- Job: takes the base motor's drive into the hollow reducer that turns a welding robot about its base.
- Pinion: module 1.5, 30 teeth, 20°, no profile shift, 19 mm wide, 96 mm from the reducer's axis.
- Reducer input (datum: its end face): a hub 72 mm outside and 48 inside, with six M5 threads on a 60 mm circle.
- A fixed cable tube, 45 mm outside, runs up through the middle.
- Room: 82 mm radius, from 7 mm below the datum to 21 above. The pinion's teeth start 2 mm below it.
- Load: 37 N m at peak, up to 1,300 rpm, in grease, reversing all day.
- 400 a year.

96 mm centres with a 30-tooth pinion of module 1.5 leave 98 teeth here. At 37 N m the teeth carry 37/0.0735 = 500 N over 16 mm of width, which is light, but they reverse constantly. So the gear is 42CrMo4, turned and hobbed, with induction-hardened teeth.

A 72 mm recess, 2 deep, fits over the hub and centres the gear; it is ground, since any runout there becomes uneven mesh. The bore stays at the hub's 48, which clears the tube by 1.5 all round.

Only the rim needs the full 16 mm. Inside it the web is 10 thick, 8 over the hub, and the six screw heads lie below the rim's top face.

CAD program (build123d, mm):

```python
"""Centre gear. z = 0 is its underside, 2 mm below the brief's datum, the end face of the reducer's hub.

HUB_THREADS stands in the reducer's own frame, which is upside down here; only its x and y are used.
"""

import math
from typing import NamedTuple
from build123d import *

UP = (0, 0, 1)
DOWN = (0, 0, -1)
LEAD_IN = 0.5  # chamfer on bores and spigots
PITCHES = {3: 0.5, 4: 0.7, 5: 0.8, 6: 1.0, 8: 1.25, 10: 1.5, 12: 1.75}  # ISO 261 coarse
CLEARANCE = {3: 3.4, 4: 4.5, 5: 5.5, 6: 6.6, 8: 9, 10: 11, 12: 13.5}  # ISO 273 medium


class Holes(NamedTuple):
    """A pattern of like holes: their mouths, the way out of the metal, and "drill", "flat", "ream" or "tap"."""
    at: list
    out: tuple
    d: float
    depth: float
    kind: str = "drill"
    through: bool = True
    fine: float = 0

    @property
    def pitch(self):
        return self.fine or PITCHES.get(self.d, 0)

    def mate(self, grip):
        """The clearance holes of a piece, grip thick, that is screwed on here."""
        return Holes([Vector(p) + Vector(self.out) * grip for p in self.at], self.out, CLEARANCE[self.d], grip)

    def moved(self, place):
        return self._replace(at=[(place * Pos(p)).position for p in self.at], out=tuple(Plane(place * Plane((0, 0, 0), z_dir=self.out).location).z_dir))

    def seats(self, grip=0):
        """Where the screws' heads bear."""
        return [Plane(Vector(p) + Vector(self.out) * grip, z_dir=self.out).location for p in self.at]

    def threads(self):
        return [{"male": False, "d": self.d, "pitch": self.pitch, "from": tuple(Vector(p)), "to": tuple(Vector(p) - Vector(self.out) * self.depth)} for p in self.at]


def tapped(at, out, size, depth, through=False, fine=0):
    return Holes(at, out, size, depth, "tap", through, fine)


def polar(radius, angle):
    return radius * math.cos(math.radians(angle)), radius * math.sin(math.radians(angle))


def ring(place, pcd, count, start=0, z=0):
    """Points on a bolt circle about the z axis of place."""
    return [(place * Pos(*polar(pcd / 2, start + 360 * k / count), z)).position for k in range(count)]


HERE = Location()


class Reducer(NamedTuple):
    """Closed reducer on its own main bearing; its flange seats on z = 0 and its output looks up."""
    flange: float
    flange_t: float
    body: float
    depth: float
    face: float
    output: float
    pcd: float
    count: int
    screw: int
    bore: float


RV_J1 = Reducer(222, 20, 193, 16, 48, 142, 208, 8, 8, 48)  # hollow cycloidal, size 50C
RV_J1_HUB, RV_J1_HUB_END = 72, 23


class Gear(NamedTuple):
    module: float
    teeth: int
    shift: float = 0
    backlash: float = 0.08

    @property
    def tip(self):
        return self.module * (self.teeth / 2 + 1 + self.shift)


CENTRE_GEAR = Gear(1.5, 98)
GEAR_W = 16


def outline(corners, inset=0.0):
    """A closed wire through corners (x, y, radius), listed anticlockwise and moved inward by inset."""
    points, spans = [Vector(*c[:2]) for c in corners], []
    for k, corner in enumerate(corners):
        a, b = (points[k] - points[k - 1]).normalized(), (points[(k + 1) % len(points)] - points[k]).normalized()
        turn = math.atan2(a.cross(b).Z, a.dot(b))
        inward = Vector(-a.Y - b.Y, a.X + b.X).normalized()
        p = points[k] + inward * (inset / math.cos(turn / 2))
        radius = max(corner[2] - math.copysign(1, turn) * inset, 1) if len(corner) > 2 and corner[2] else 0
        run, sag = radius * math.tan(abs(turn) / 2), radius / math.cos(turn / 2) - radius
        spans.append((p - a * run, p + inward * math.copysign(sag, turn), p + b * run) if radius else (p,))
    edges = []
    for span, following in zip(spans, spans[1:] + spans[:1]):
        edges += [Edge.make_three_point_arc(*span)] if len(span) > 1 else []
        edges.append(Edge.make_line(span[-1], following[0]))
    return Wire(edges)


def anticlockwise(corners):
    area = sum(a[0] * b[1] - b[0] * a[1] for a, b in zip(corners, corners[1:] + corners[:1]))
    return corners if area > 0 else corners[::-1]


def sketch(corners, plane=Plane.XY, height=0.0, inset=0.0):
    return plane.offset(height) * Face(outline(anticlockwise(corners), inset))


def turned(profile, place=HERE):
    """A solid of revolution from a profile of (radius, height, corner radius) about the z axis of place."""
    return Solid.revolve(sketch(profile, Plane.XZ), 360, Axis.Z).moved(place)


def broken(profile, size=LEAD_IN):
    """A turned profile with a chamfer on each square outside corner."""
    profile, out = anticlockwise(profile), []
    for k, corner in enumerate(profile):
        p = Vector(*corner[:2])
        a, b = p - Vector(*profile[k - 1][:2]), Vector(*profile[(k + 1) % len(profile)][:2]) - p
        cut = min(size, 0.4 * a.length, 0.4 * b.length)
        square = len(corner) == 2 and p.X > 0 and a.normalized().cross(b.normalized()).Z > 0.95
        out += [tuple(p - a.normalized() * cut)[:2], tuple(p + b.normalized() * cut)[:2]] if square else [corner]
    return out


def drill_depth(holes):
    """How deep the full diameter of the drill goes."""
    extra = {"tap": 2.5 * holes.pitch, "ream": 1}.get(holes.kind, 0)
    return holes.depth + (1 if holes.through else extra)


def drilled(*patterns):
    """The metal that patterns of holes take away; threads stand at their major diameter."""
    cutters = []
    for h in patterns:
        r, deep = h.d / 2, drill_depth(h)
        core = r - {"tap": h.pitch / 2, "ream": 0.1}.get(h.kind, 0)
        if h.through or h.kind == "flat":
            floor = [(r, -h.depth - 0.01 * h.through), (0, -h.depth - 0.01 * h.through)]
        else:
            floor = [(r, -h.depth), (core, -h.depth)] * (core < r) + [(core, -deep), (0, -deep - core * math.tan(math.radians(20)))]
        cutter = turned([(0, 0), (r, 0), *floor])
        cutters += [cutter.moved(seat) for seat in h.seats()]
    return cutters


def flank(gear, teeth=None):
    """Points (radius, half angle) up one involute flank, from root to tip."""
    m, z = gear.module, teeth or gear.teeth
    pitch, pressure = m * z / 2, math.radians(20)
    base, root, tip = pitch * math.cos(pressure), pitch - m * (1.25 - gear.shift), pitch + m * (1 + gear.shift)
    half = (math.pi * m / 2 + 2 * gear.shift * m * math.tan(pressure) - gear.backlash) / (2 * pitch) + math.tan(pressure) - pressure
    low = max(base, root)
    points = [(r, half - math.tan(math.acos(base / r)) + math.acos(base / r)) for r in (low, low + 0.4 * (tip - low), tip)]
    return [(root, half)] * (root < base) + points


def toothed(gear, z):
    """The outline of a spur gear, with a tooth on +x."""
    rise, edges, step = flank(gear), [], math.tau / gear.teeth
    for k in range(gear.teeth):
        up, down, following = ([Vector(r * math.cos(n * step + way * a), r * math.sin(n * step + way * a), z) for r, a in rise] for n, way in ((k, -1), (k, 1), (k + 1, -1)))
        edges += [Edge.make_line(*side[:2]) for side in (up, down) if len(side) > 3]
        edges += [Edge.make_three_point_arc(*up[-3:]), Edge.make_line(up[-1], down[-1]), Edge.make_three_point_arc(*down[-3:]), Edge.make_line(down[0], following[0])]
    return Face(Wire(edges))


def tooth_gaps(gear, z0, z1):
    """What the hob takes from a blank."""
    return Solid.extrude(Face(Wire.make_circle(gear.tip + 1, Plane.XY.offset(z0)), [toothed(gear, z0).outer_wire()]), (0, 0, z1 - z0))


def through(points, d, t):
    return Holes([(x, y, t) for x, y, *_ in map(tuple, points)], UP, d, t)


HUB_THREADS = tapped(ring(HERE, 60, 6, 0, -RV_J1_HUB_END), DOWN, 5, 11)
GEAR_WEB = 10
CENTRE_GEAR_BLANK = broken([(RV_J1.bore / 2, 2), (RV_J1_HUB / 2, 2), (RV_J1_HUB / 2, 0), (CENTRE_GEAR.tip, 0), (CENTRE_GEAR.tip, GEAR_W), (64, GEAR_W), (60, GEAR_WEB), (RV_J1.bore / 2, GEAR_WEB)], 0.3)
CENTRE_GEAR_HOLES = through(HUB_THREADS.at, CLEARANCE[5], GEAR_WEB)

with BuildPart() as gear:
    add(turned(CENTRE_GEAR_BLANK))
    add(tooth_gaps(CENTRE_GEAR, -1, GEAR_W + 1), mode=Mode.SUBTRACT)
    add(drilled(CENTRE_GEAR_HOLES), mode=Mode.SUBTRACT)

result = gear.part
```
